The roof of a glass lantern begins with a row of eight diamond panes set between the gables of its walls. This piece edges one half of a diamond, from its bottom point round one side corner to its top point. The glass is 2.3 to 2.7 mm thick, with sides of 53.1 mm below and 51.6 mm above the side corner; the angles are 86.7 degrees at the bottom, 91.6 at the sides and 90 at the top. The other half is edged by an identical piece, turned over. Edgings of neighbouring panes touch along their inner edges and are joined from outside. The pane must stay in place without glue, since a candle burns below. Sixteen go into each lantern, 32,000 a year.

With glue ruled out, the metal itself has to hold the pane. I use a U-channel rolled from 0.3 mm C260 brass, with a slot 2.8 mm wide at its root and legs that toe in to the glass and overlap it by 3 mm. They spring over the arrised edge and press on both faces. A mouth of 2.5 mm would only touch a 2.5 mm pane and leave a 2.3 mm one 0.2 mm of play, so the channel is rolled with a mouth of 2.2 mm, which even the thinnest pane spreads by 0.1 mm. Arrises of 0.3 mm bring even a 2.7 mm pane down to 2.1 mm at its edge, so it still enters. Legs that yield a little on so thick a pane still spring back against it.

The piece has two nearly equal straights and one fold of 88 degrees at the side corner. A full-width channel would buckle there, so the legs are notched away and only a 1.9 mm neck of the web is bent, at an inside radius of 0.3 mm. The notch flanks stand at 44 degrees and close to a mitre, 0.1 mm short for solder. Both ends are cut to mitre with the second piece at the diamond's points. The section is symmetrical about the pane, so one piece serves either half when turned over.

The model, in FreeCAD:

```python
"""Lower rim."""

import FreeCAD as App
import Part
from FreeCAD import Vector
from math import asin, cos, degrees, hypot, radians, sin, tan

WALLS = 8
SIDE = 80
SHOULDER_Z = 218
GABLE_Z = 254
LOWER_TOP_Z = 288
SEAM = 0.1  # solder gap between two rims
SLOT = 2.8  # at the root, for the thickest glass; the legs toe in, spring over the edge and grip it
MOUTH = 2.2  # between the legs' free edges before the glass spreads them; the thinnest pane is 2.3
STRIP = 0.3
BEND_R = 0.3
FACE = 3.3
RELIEF = 0.1  # the legs stop this short of each fold, and solder fills the mitre
PITCH = 360 / WALLS
HALF = radians(PITCH / 2)
CORNER_R = SIDE / 2 / sin(HALF)
WALL_R = CORNER_R * cos(HALF)
CHANNEL = SLOT + 2 * STRIP
EDGE_R = BEND_R + STRIP
WEB = CHANNEL - 2 * EDGE_R
NECK = WEB - STRIP  # what the notches leave of the web at a fold
LEG = FACE - EDGE_R
TOE_IN = degrees(asin((SLOT - MOUTH) / 2 / LEG))
MARGIN = EDGE_R + SEAM / 2
UP = Vector(0, 0, 1)


def inset(outline, by):
    """The corners of an outline whose sides have all moved inward."""
    points = [Vector(*p) for p in outline]
    moved = []
    for before, at, after in zip(points[-1:] + points, points, points[1:] + points[:1]):
        u, v = (at - before).normalize(), (after - at).normalize()
        moved.append(at + UP.cross(u + v) * (by / (1 + u.dot(v))))
    return moved


def sides(outline, lengths=2):
    """Each side of the first of a rim's like lengths: start, direction, length, and the turns at its two ends."""
    points = inset(outline, MARGIN)
    runs = [b - a for a, b in zip(points, points[1:] + points[:1])]
    return [(at, Vector(run).normalize(), run.Length, degrees(before.getAngle(run)), degrees(run.getAngle(after)))
            for at, before, run, after in zip(points[:len(points) // lengths], runs[-1:] + runs, runs, runs[1:] + runs[:1])]


def mitre(turn, reach):
    """How far a leg stops short of a fold, at this reach inward from the fold's axis."""
    return RELIEF + reach * tan(radians(turn / 2))


def kite(foot, flank, top_z):
    """The outline of a flat facet from its foot past its flanks, each (radius, z), up to top_z."""
    run, rise = foot[0] - flank[0] * cos(HALF), flank[1] - foot[1]
    stretch = (top_z - foot[1]) / rise
    waist, half_width = hypot(run, rise), flank[0] * sin(HALF)
    return [(0, 0), (half_width, waist), (0, waist * stretch), (-half_width, waist)]


LOWER = kite((CORNER_R, SHOULDER_Z), (WALL_R, GABLE_Z), LOWER_TOP_Z)


def bend(radius, angle):
    """A point on the bend between web and leg."""
    return Vector(0, radius * cos(radians(angle)), WEB / 2 + radius * sin(radians(angle)))


def channel(length, turn_in, turn_out):
    """One straight side of a rim along x, its legs toward +y and mitred."""
    end = 90 - TOE_IN
    middle = (180 + end) / 2
    outer, inner = bend(EDGE_R, end), bend(BEND_R, end)
    leg = Vector(0, LEG * cos(radians(TOE_IN)), -LEG * sin(radians(TOE_IN)))
    web_outer, web_inner = Vector(0, -EDGE_R, WEB / 2), Vector(0, -BEND_R, WEB / 2)
    profile = Part.Wire([
        Part.makePolygon([web_inner, Vector(0, -BEND_R, 0), Vector(0, -EDGE_R, 0), web_outer]).Edges[i]
        for i in range(3)
    ] + [
        Part.Arc(web_outer, bend(EDGE_R, middle), outer).toShape(),
        Part.LineSegment(outer, outer + leg).toShape(),
        Part.LineSegment(outer + leg, inner + leg).toShape(),
        Part.LineSegment(inner + leg, inner).toShape(),
        Part.Arc(inner, bend(BEND_R, middle), web_inner).toShape(),
    ])
    half = Part.Face(profile).extrude(Vector(length, 0, 0))
    body = half.fuse(half.mirror(Vector(0, 0, 0), UP)).removeSplitter()
    for end, way, turn in ((0, 1, turn_in), (length, -1, turn_out)):
        notch = [(0, -EDGE_R), (RELIEF, -EDGE_R), (RELIEF, 0), (mitre(turn, FACE), FACE), (0, FACE)]
        for face in (1, -1):
            outline = [Vector(end + way * x, y, face * NECK / 2) for x, y in notch]
            cutter = Part.Face(Part.makePolygon(outline + outline[:1]))
            body = body.cut(cutter.extrude(UP * (face * CHANNEL / 2)))
    return body


runs = sides(LOWER)

straights = []
for at, way, *sizes in runs:
    straight = channel(*sizes)
    straight.Placement = App.Placement(at, App.Rotation(Vector(1, 0, 0), way))
    straights.append(straight)

folds = []
for at, way, length, _, turn in runs[:-1]:
    corner = at + way * length
    outward = way.cross(UP)
    near, far = corner + outward * BEND_R, corner + outward * EDGE_R
    rise = UP * (NECK / 2)
    section = Part.Face(Part.makePolygon([near - rise, far - rise, far + rise, near + rise, near - rise]))
    folds.append(section.revolve(corner, UP, turn))

result = straights[0].multiFuse(straights[1:] + folds).removeSplitter()
Part.show(result)
```
